A robot's hollow lower arm has a small opening in its flat rear wall, through which a fitter reaches plugs inside. It needs a lid that comes off with one tool.

The opening is 34 mm wide and 46 high, with 8 mm corners. Two M5 threads lie on its upright centre line, 31 mm above and below the middle. Below it, the edge of another lid lies 46 mm from the middle.

The lid carries nothing, but the arm swings quickly, so it must not rattle or bend when a tool knocks it. It is painted with the arm and handled with bare fingers. 1,000 a year.

Nothing here asks for more than a flat plate, so it is laser-cut from 2 mm mild steel. Over a 34 mm opening that thickness is stiff enough to lie flat with only two screws.

The lid is 48 x 78 mm. It overlaps the opening by 7 mm at the sides and 16 mm at the ends, where the screws sit 8 mm from the edge. To the neighbouring lid 7 mm remain.

The holes are 5.5 mm for the M5 screws. The corners have the opening's own 8 mm radius, and tumbling takes the sharpness off all edges before painting.

The part in CadQuery (millimetres):

```python
"""Upper hatch."""

import cadquery as cq

CLEAR = {3: 3.4, 4: 4.5, 5: 5.5, 6: 6.6, 8: 9, 10: 11, 12: 13.5, 16: 18, 20: 22}
ARM_HATCHES = [(-21, 345, 62, 128), (-23, 455, 48, 78)]  # x, z, width, height
SHEET_T = 2


def hatch_screws(x, z, wide, high):
    return [(x, z + s * (high / 2 - 8)) for s in (-1, 1)]


def arm_hatch(x, z, wide, high):
    return (
        cq.Workplane("XY")
        .rect(wide, high)
        .extrude(SHEET_T)
        .edges("|Z")
        .fillet(8)
        .faces(">Z")
        .workplane(origin=(0, 0, SHEET_T))
        .pushPoints(hatch_screws(0, 0, wide, high))
        .hole(CLEAR[5])
    )


result = arm_hatch(*ARM_HATCHES[1])
```
